- Floor of a mobile robot's base, and its low ballast: at least 35 kg.
- Datum: centre of the top face, 44 mm above the ground; x across, y to the rear. The underside stays 20 mm or more above the ground.
- Battery, 27 kg: M8 foot holes at x ±94, y −281. Computer, 6.5 kg: M6 foot holes at x ±80, y 282.5. A bar welded between the walls at y 112, 30 mm wide and 4.6 mm above the top face, holds down the inner feet of both.
- Two upright walls, 10 mm thick, inner faces at x ±120; each has a central foot 167.7 mm long that reaches 15 mm below the top face.
- Drive wheels outside the walls need y ±80 free and draw off sideways.
- Four castors swivel about x ±205, y ±240 and sweep a 137 mm circle at this level.
- Each wheel arm may strike the top face at x ±212, y −142.
- A rubber bumper is bonded round a rim of 592 x 662 mm, corners R46.
- 50 a year, indoors.

Ballast sets the thickness. After all cut-outs about 267,000 mm² is left, and at 20 mm that is 267,000 × 20 × 7.85e-6 = 42 kg of S235. It is a flat laser-cut blank.

The wheel wells are open notches, 168 mm long and cut in to x ±120. The wheels draw off sideways, and each wall's foot stands against the notch's root with 0.15 mm at each end.

The castors get 142 mm holes, 2.5 mm clear of their sweep. That leaves 20 mm of plate behind the bumper at the nearest points. Between castor hole and well there are 85 mm of solid plate, where the wheel arm strikes.

Battery and computer screw into four threads tapped through the plate, two M8 and two M6, so no nuts are needed underneath.

CAD program (CadQuery, mm):

```python
"""Floor plate. z = 0 is its underside; the brief's datum, the top face, lies at z = 20."""

import cadquery as cq

BASE_W = 600
BASE_L = 670
CORNER_R = 50
WELL_Y = 84
FLOOR_T = 20
WALL_X = 120
CASTOR_AT = (205, 240)
INSET = 4

# Battery and computer slide in through the end panels and under the foot bar; only their outer feet are screwed.
BATTERY_M = 8
BATTERY_FEET = [(-94, -281), (94, -281)]
COMPUTER_M = 6
COMPUTER_FEET = [(-80, 282.5), (80, 282.5)]

# The wheel wells are open at the sides, so that each drive draws off its pivot; the walls' tabs stand in their roots.
wells = (
    cq.Workplane("XY")
    .pushPoints([(-WALL_X - BASE_W / 2, 0), (WALL_X + BASE_W / 2, 0)])
    .rect(BASE_W, 2 * WELL_Y)
    .extrude(FLOOR_T)
)

plate = (
    cq.Workplane("XY")
    .rect(BASE_W - 2 * INSET, BASE_L - 2 * INSET)
    .extrude(FLOOR_T)
    .cut(wells)
)

# Mouths of the wells, then the corners of the plate
plate = plate.edges("|Z and (<X or >X) and (not (<Y or >Y))").fillet(5)
plate = plate.edges("|Z and (<Y or >Y)").fillet(CORNER_R - INSET)

result = (
    plate.faces(">Z")
    .workplane(origin=(0, 0, FLOOR_T))
    .pushPoints(BATTERY_FEET)
    .hole(BATTERY_M)
    .pushPoints(COMPUTER_FEET)
    .hole(COMPUTER_M)
    .rarray(2 * CASTOR_AT[0], 2 * CASTOR_AT[1], 2, 2)
    .hole(142)
)
```
